A sprung bracket with a roller presses on the rope of a winch. It swings on this pin, which spans the two frames.

Measured from the left frame's inner face:
- left frame: M6 thread, 11 mm deep;
- bracket: 8.15 mm bore from 10 to 60 mm; it swings by about 40 degrees;
- a torsion spring at each end of the bracket, 10.4 mm inside, which must not bind;
- right frame: 8.2 mm plain hole from 70 to 79 mm, with open room behind it for a spanner.

Both frames are already fixed when the pin goes in, from the right, while the bracket is held in line against its springs. If someone lifts the winch by the roller, the bracket's right end loads the pin with about 1.1 kN. Outdoor equipment; 300 a year.

The pin can only enter through the right frame's 8.2 mm hole, so no part of it may be larger than that. It is an 8 mm rod without a head, turned from free-cutting steel and zinc plated.

The left end has 7 mm of M6 thread and a 2 mm relief, 4.6 mm across. The 8 mm shank can thus pull up square against the left frame. It runs 84 mm, through bracket and right frame, and its last 5 mm stand out behind. There, six flats 7 mm apart take a spanner and stay within the 8 mm.

The bracket has 0.15 mm of play on the shank, and the springs have 1.2 mm all round.

The worst load acts 10 mm from the right frame: 1,100 × 60 × 10/70 = 9,400 N mm. In an 8 mm round that is about 190 MPa, well below the yield of cold-drawn bar.

CAD program (CadQuery, mm):

```python
"""Pivot pin. It goes in last, through the right frame: the springs are hooked slack, and wound up as the bracket is pushed into line.

Z runs toward the right frame; the left frame's inner face is at z = 5."""

import math

import cadquery as cq

LEFT_RING_Z = 5
PIVOT_D = 8
LUG_END = 84

PIVOT_HEX = 7

pin = (
    cq.Workplane("XY", origin=(0, 0, LEFT_RING_Z - 9))
    .circle(6 / 2)
    .extrude(7)
    .faces(">Z")
    .workplane()
    .circle(4.6 / 2)
    .extrude(2)
    .faces(">Z")
    .workplane()
    .circle(PIVOT_D / 2)
    .extrude(LUG_END + 5 - LEFT_RING_Z)
)

# equally spaced flats, the first one facing +Y
flats = (
    cq.Workplane("XY", origin=(0, 0, LUG_END))
    .circle(PIVOT_D)
    .polygon(6, PIVOT_HEX / math.cos(math.pi / 6))
    .extrude(5)
)

result = pin.cut(flats)
```
